A ball screw slide under folded bellows needs a plate to close the end away from its motor, 200 times a year. Seen along the slide, with y from its centre line and z from the table, the cover reaches from y -78 to 66 and up to z 69. The bellows' clamping frame is held by M3 screws at y -72, -6 and 60 at z 65, and at y -72 and 60 at z 11; they reach 3.5 mm past its flange. Two 6 mm rods that carry the pleats have 0.5 mm of end play and end 3 to 3.5 mm inside the plate at y ±46, z 47. A block on the slide's base holds the plate from inside with two M4 screws at y ±17.5, z 15, which reach 4.5 mm into it. The outside should be plain and dustproof; the loads are the bellows' pull and handling.

The plate fills the cover's outline, 144 × 69 mm, and is laser-cut from aluminium sheet, so a new width costs only a new cutting file and new places for the M3 threads. The threads are drilled and tapped afterwards, and the rod seats are milled: the point of a 6.1 mm drill is 1.8 mm high and would break through the 1.5 mm left under them.

The deepest thing that enters it sets the thickness. The M4 screws reach 4.5 mm in, so 5 mm holds them without a tip showing outside. The M3 screws get 3.5 mm, seven turns of thread. All threads go right through, which is simpler to tap, and the screws fill them against dust.

The rod seats are blind instead: 6.1 mm wide, flat-bottomed and 3.5 mm deep, which leaves 1.5 mm of metal as an end stop. The rods therefore need no fastening of their own.

The part in build123d (millimetres):

```python
"""Driven end plate."""

from typing import NamedTuple
from build123d import *

FORE = (1, 0, 0)
PITCH = {3: 0.5, 4: 0.7, 5: 0.8, 6: 1, 16: 1.5}  # coarse threads, but a fine one for M16
CLEARANCE = {3: 3.4, 4: 4.5, 5: 5.5, 6: 6.6}
COUNTERBORE = {4: 7.5, 5: 9, 6: 11}
SUNK_HEAD = {3: (6.72, 2), 5: (11.2, 3), 6: (13.44, 4)}  # ISO 10642: diameter, key
TAP_RUN_OUT = 2  # pitches of drilled hole under a blind thread
REAM_STOCK, REAM_RUN_OUT = 0.2, 1  # a dowel hole is drilled so much smaller, and deeper
DRILL_POINT = 0.3  # its height, in diameters


class Holes(NamedTuple):
    """Like holes in one face. The size is the screw's, or the diameter of a drilled or reamed hole."""
    kind: str  # tapped, clear, counterbored, countersunk, drilled, flat-bottomed or reamed
    size: float
    out: tuple
    mouths: list
    depth: float
    blind: bool = False
    sink: float = 0  # depth of a counterbore


def both(v):
    return (-v, v)


def rectangle(x0, x1, y0, y1, r=0):
    return [(x0, y0, r), (x1, y0, r), (x1, y1, r), (x0, y1, r)]


COVER_W, COVER_H = 132, 69
SENSOR_ROOM = 12  # the cover is so much wider on its -Y side
DRIVEN_COVER_W = COVER_W + SENSOR_ROOM
SEAT_Z = 15
BLOCK_H = 28
CARRIAGE_T = 10
SADDLE_T = 17
SADDLE_Z = SEAT_Z + BLOCK_H
CARRIAGE_Z = SADDLE_Z + SADDLE_T
END_T = 5
END_SCREWS, END_SCREW_Z = both(17.5), 15  # from inside
FRAME_INSET = 6
FRAME_TOP_Z = CARRIAGE_Z + CARRIAGE_T / 2
FRAME_LOW_Z = 11
ROD_Y = 46
ROD_Z = 47
ROD_SEAT_D = 6.1
ROD_SEAT_DEPTH = 3.5
DRIVEN_END = rectangle(COVER_W / 2 - DRIVEN_COVER_W, COVER_W / 2, 0, COVER_H)


def frame_screws(width):
    """Y and Z of a bellows frame's screws: three along its top, then one in each leg."""
    y = width / 2 - FRAME_INSET
    return [(-y, FRAME_TOP_Z), (0, FRAME_TOP_Z), (y, FRAME_TOP_Z), (-y, FRAME_LOW_Z), (y, FRAME_LOW_Z)]


def bellows_holes(width, thickness, inward):
    """The bellows' threads and the rods' seats in an end plate's inner face; Y counts from the slide's middle."""
    x = thickness if inward == FORE else 0
    return [Holes("tapped", 3, inward, [(x, y + (COVER_W - width) / 2, z) for y, z in frame_screws(width)], thickness),
            Holes("flat-bottomed", ROD_SEAT_D, inward, [(x, y, ROD_Z) for y in both(ROD_Y)], ROD_SEAT_DEPTH)]


DRIVEN_END_HOLES = [*bellows_holes(DRIVEN_COVER_W, END_T, FORE), Holes("tapped", 4, FORE, [(END_T, y, END_SCREW_Z) for y in END_SCREWS], END_T)]


def outline(corners, plane=Plane.XY):
    """A closed sketch through corners (u, v) or (u, v, radius)."""
    with BuildSketch(plane) as sketch:
        with BuildLine():
            Polyline(*[c[:2] for c in corners], close=True)
        make_face()
        for u, v, r in [c for c in corners if len(c) > 2 and c[2]]:
            fillet(sketch.vertices().sort_by_distance((u, v, 0))[0], r)
    return sketch.sketch


def seats(holes, lift=0):
    """Where the screws of these holes bear, Z pointing out; lift is the thickness that they clamp."""
    return [Location(Plane(Vector(at) + Vector(holes.out) * (lift - holes.sink), z_dir=holes.out)) for at in holes.mouths]


def hole_section(holes):
    """Half of a hole's section, as radius and height from its mouth."""
    size, depth = holes.size, holes.depth
    if holes.kind == "counterbored":
        wall = [(COUNTERBORE[size] / 2, 0), (COUNTERBORE[size] / 2, -holes.sink), (CLEARANCE[size] / 2, -holes.sink), (CLEARANCE[size] / 2, -depth)]
    elif holes.kind == "countersunk":
        wall = [(SUNK_HEAD[size][0] / 2, 0), (CLEARANCE[size] / 2, (CLEARANCE[size] - SUNK_HEAD[size][0]) / 2), (CLEARANCE[size] / 2, -depth)]
    else:
        r = (CLEARANCE[size] if holes.kind == "clear" else size) / 2
        wall = [(r, 0), (r, -depth)]
    if holes.kind == "tapped" and holes.blind:
        core = (size - PITCH[size]) / 2
        wall += [(core, -depth), (core, -depth - TAP_RUN_OUT * PITCH[size])]
    if holes.kind == "reamed" and holes.blind:
        wall += [((size - REAM_STOCK) / 2, z) for z in (-depth, -depth - REAM_RUN_OUT)]
    point = DRILL_POINT * size if holes.kind == "drilled" and holes.blind else 0
    return [(0, 0), *wall, (0, wall[-1][1] - point)]


def drill(*patterns):
    """Cuts hole patterns into the part that is being built."""
    for holes in patterns:
        hole = revolve(outline(hole_section(holes), Plane.XZ), Axis.Z, mode=Mode.PRIVATE)
        with Locations(*seats(holes, holes.sink)):
            add(hole, mode=Mode.SUBTRACT)


corners = DRIVEN_END
holes = DRIVEN_END_HOLES

with BuildPart() as part:
    extrude(outline(corners, Plane.YZ), END_T, dir=FORE)
    drill(*holes)

result = part.part
```
